Two rails join the front and rear halves of a drone's frame, and a water tank hangs between them. Design one that serves on either side. Datum: y rearward from the aircraft's centre.

- Plates lie above and below it, 45 mm apart; the front pair ends at y −197 and the rear pair begins at y 82.
- Room across: 37 mm, from the tank's side to the plates' edge.
- Posts 8 mm in diameter, set in epoxy, pass down through it at y ±240, ±284 and ±360.
- M5 screws hold it to both rear plates at y 125, and a tank keeper under it at y −92 and −22. Nobody can reach inside to hold a nut.
- The 27 kg tank rests on top.
- Two 8.5 mm battery leads, up to two 8 mm harnesses and a 3 mm data lead run inside, entering and leaving from the inboard side near y ±262 with plugs and lugs fitted.
- Bending: 240 N m in the open middle.
- 200 a year.

The rail has to be beam and cable duct at once, which a box section does without any forming: 30 × 45 mm, 1.5 mm wall, 6061-T6, sawn to 756 mm. At the screw holes in the open middle the section modulus is about 2,250 mm³, so 240 N m gives 107 MPa, under half of yield.

The leads come in through two milled windows, 104 × 33 mm, in the inboard wall only. They lie where the plates stiffen the rail, not in the open middle. A rubber edge strip for 1.5 mm sheet goes round each window before any lead is drawn in, so that the live leads cannot chafe on the milled edge; it leaves 101 × 30 mm clear. An 8 mm post leaves a 9.5 mm lane on each side of it, enough for the battery leads in one and the harnesses in the other. Between the windows I allow no posts, so that lugs and plugs can be drawn through.

The posts' holes are 8.4 mm, for a film of epoxy. The other screws go into countersunk rivet nuts, set from outside and flush. Their holes are in both flanges, so the same rail turned over fits the other side.

The model, in build123d:

```python
"""Side rail. Box section; it carries the tank, and the leads between the two bays."""

from build123d import *

Z = Vector(0, 0, 1)
DOWNWARD = (Align.CENTER, Align.CENTER, Align.MAX)
SIDES = (1, -1)


def facing(point, way):
    """A place whose z points along way: the mouth of a hole, or the seat of a screw's head."""
    return Plane(origin=point, z_dir=way).location


RIVET_NUT_HOLE = 7
RIVET_NUT_HEAD = 8.6
BEAM, BOX_WALL = 45, 1.5
SPACER_HOLE = 8.4
RAIL_W = 30
RAIL_END = 378
RAIL_WINDOW_Y, RAIL_WINDOW = 262, (104, 33, 7)  # cable windows: length, height, corner
LEG_TOP_Y, SOCKET_BOLT = 262, 22
RAIL_BOLT_YS, RAIL_NUT_Y = (-360, 360), 125  # between its windows a rail has rivet nuts and no post, so that lugs and plugs can be drawn through it
SOCKET_BOLT_YS = [s * LEG_TOP_Y + t * SOCKET_BOLT for s in (-1, 1) for t in (-1, 1)]
EDGE = 0.5  # lead-in chamfers
TANK_Y = -57
KEEPER_SCREW_Y = 35
KEEPER_YS = [TANK_Y + t * KEEPER_SCREW_Y for t in SIDES]


def drill(places, d, depth):
    """Holes that run into the piece from each place."""
    with Locations(*places):
        Cylinder(d / 2, depth, align=DOWNWARD, mode=Mode.SUBTRACT)


def lead_in(places, d, size=EDGE):
    """Chamfers at the mouths of holes."""
    with Locations(*places):
        Cone(d / 2, d / 2 + size, size, align=DOWNWARD, mode=Mode.SUBTRACT)


RIVET_NUT_HOLES = [facing((0, y, s * BEAM / 2), Z * s) for s in SIDES for y in (*KEEPER_YS, RAIL_NUT_Y)]
RAIL_HOLES = [Pos(0, y, BEAM / 2) for y in (*RAIL_BOLT_YS, *SOCKET_BOLT_YS)]

with BuildPart() as rail:
    with BuildSketch(Plane.XZ):
        Rectangle(RAIL_W, BEAM)
        Rectangle(RAIL_W - 2 * BOX_WALL, BEAM - 2 * BOX_WALL, mode=Mode.SUBTRACT)
    extrude(amount=RAIL_END, both=True)
    with BuildSketch(Plane.YZ):
        with Locations(*[(s * RAIL_WINDOW_Y, 0) for s in SIDES]):
            RectangleRounded(*RAIL_WINDOW)
    extrude(amount=-RAIL_W, mode=Mode.SUBTRACT)
    drill(RAIL_HOLES, SPACER_HOLE, BEAM)
    drill(RIVET_NUT_HOLES, RIVET_NUT_HOLE, BOX_WALL)
    lead_in(RIVET_NUT_HOLES, RIVET_NUT_HOLE, (RIVET_NUT_HEAD - RIVET_NUT_HOLE) / 2)

result = rail.part
```
